An electronics case consists of two folded halves that meet near mid-height. We need the inner member that joins them, one at each side, so 8,000 a year. Measure x from the case's centre, y from its rear face and z from mid-height.

The walls' inner faces are at x ±218. Round M3 screw holes at y 40, 195, 350 and 505, z ±14, the walls are dimpled in to ±217. The rack ears' M4 screws come through at y 540 and 570, z ±14. The seam is 0.5 wide; it starts 1.75 above mid-height on the right and 1.75 below it on the left.

The end panels' inner faces lie at y 2.2 and 587.8, and circuit boards reach x ±210. The 16 kg case is drawn from the rack by its ears, which puts at most 16 × 9.81 / 4 = 39 N on each ear screw, if one ear takes the whole pull. It stands in dry rooms up to 40 °C.

The loads are small and there are only 8 mm between wall and boards, so a flat strip is enough: 585 × 44, stamped from 1.2 mm galvanised steel. It is hidden and stays unpainted.

Its features lie symmetrically about mid-height. Turned over, the strip fits the other side, where the seam lies lower, and one die makes both.

Two rows of M3 threads, at z ±14, take one half of the case each. They are drawn inward as collars, with 2.2 of thread.

The strip bears on the walls' dimples and so stands 1 off the wall. Three ribs, 176 × 10, are pressed out by 1 to touch the wall behind the seam; at 5 to each side of mid-height they cover it on either side of the case. Four pads do the same under the ear screws, so tightening doesn't pull the wall in. They are holed for pressed-in M4 nuts.

The ends stop 0.2 and 0.4 short of the end panels, which can lean on them.

CAD program (build123d, mm):

```python
"""Side strip. Joins the case's two halves along their seam. Drawn for the right side: x = 0 is the face that bears on the dimples, 217 from the case's centre"""

from collections import namedtuple
from build123d import *

def grid(xs, ys):
    return tuple((x, y) for x in xs for y in ys)


DEPTH = 615  # with the bezel
BEZEL_DEPTH = 25
CASE_DEPTH = DEPTH - BEZEL_DEPTH
Case = namedtuple("Case", "h t rim inset tall lugs row rack slots")
MODULE = Case(86.5, 1.0, 4, 6.25, 45, (-195.5, -76.5, 25.5, 154.5), 14, 76.2, 10)  # IEC 60297 bay of 2U
PACK = Case(132.5, 1.2, 7, 7, 66.5, (-204, -59, 204), 20, 120.65, 16)  # IEC 60297 bay of 3U
PLATE_T = 1.2  # end panels, side members
SIDE_SCREWS = (40, 195, 350, 505)  # along y
EAR_SCREWS = (540, 570)  # along y
PAINT_PLAY = 0.2  # where painted sheets are stacked
SIDE_FROM, SIDE_TO = {MODULE: MODULE.t + PLATE_T + PAINT_PLAY, PACK: 12}, CASE_DEPTH - PACK.t - PLATE_T - PAINT_PLAY
DIMPLE_H = 1
SEAM_RIB, SEAM_RIB_R, SEAM_RIBS = (176, 10), 3, (188, 0, 3, 1)  # a row on the side members, behind the seam
EAR_PAD_D = 9  # pads on the side members, with a clinch nut for each ear screw
STRIP_H = 44
COLLAR_H = {3: 1.0, 4: 1.1}  # drawn and tapped collars
CLINCH = {3: (4.2, 6.3, 1.5), 4: (5.4, 7.9, 2), 5: (6.4, 8.7, 2)}  # hole, body and height of self-clinching nuts
DOWN = (Align.CENTER, Align.CENTER, Align.MAX)


def holes(spots, d, depth=None, face=Plane.XY):
    with Locations(face), Locations(*spots):
        Hole(d / 2, depth)


def collars(spots, size, t, face=Plane.XY):
    """Collars, drawn out of the back of the sheet that lies under the face."""
    with Locations(face), Locations(*spots):
        Cylinder((size + t) / 2, t + COLLAR_H[size], align=DOWN)
        Cylinder(size / 2, t + COLLAR_H[size], align=DOWN, mode=Mode.SUBTRACT)


def dimples(spots, d, hole, t, face):
    """Flat-bottomed and pierced, with walls at 45 degrees."""
    for level, mode in ((-t, Mode.ADD), (0, Mode.SUBTRACT)):
        with Locations(face.offset(level)), Locations(*spots):
            Cone(d / 2, d / 2 + DIMPLE_H, DIMPLE_H, align=DOWN, mode=mode)
    holes(spots, hole, t + DIMPLE_H, face)


def side_forms(case):
    """Ribs that back the seam, a row of tapped collars for each half of the case, and pads under the ear."""
    for level, mode in ((0, Mode.ADD), (-PLATE_T, Mode.SUBTRACT)):
        with BuildSketch(Plane.YZ.offset(level)) as rib, Locations(((SIDE_FROM[case] + SIDE_TO) / 2, 0)), GridLocations(*SEAM_RIBS):
            RectangleRounded(*(size + 2 * DIMPLE_H for size in SEAM_RIB), SEAM_RIB_R + DIMPLE_H)
        extrude(rib.sketch, DIMPLE_H, taper=45, mode=mode)
    rows = (-case.row, case.row)
    collars(grid(SIDE_SCREWS, rows), 3, PLATE_T, Plane.YZ)
    dimples(grid(rows, EAR_SCREWS), EAR_PAD_D, CLINCH[4][0], PLATE_T, Plane.ZY.offset(PLATE_T))


with BuildPart() as strip:
    with BuildSketch(Plane.YZ), Locations((SIDE_TO, 0)):
        Rectangle(SIDE_TO - SIDE_FROM[MODULE], STRIP_H, align=(Align.MAX, Align.CENTER))
    extrude(amount=-PLATE_T)
    side_forms(MODULE)

result = strip.part
```
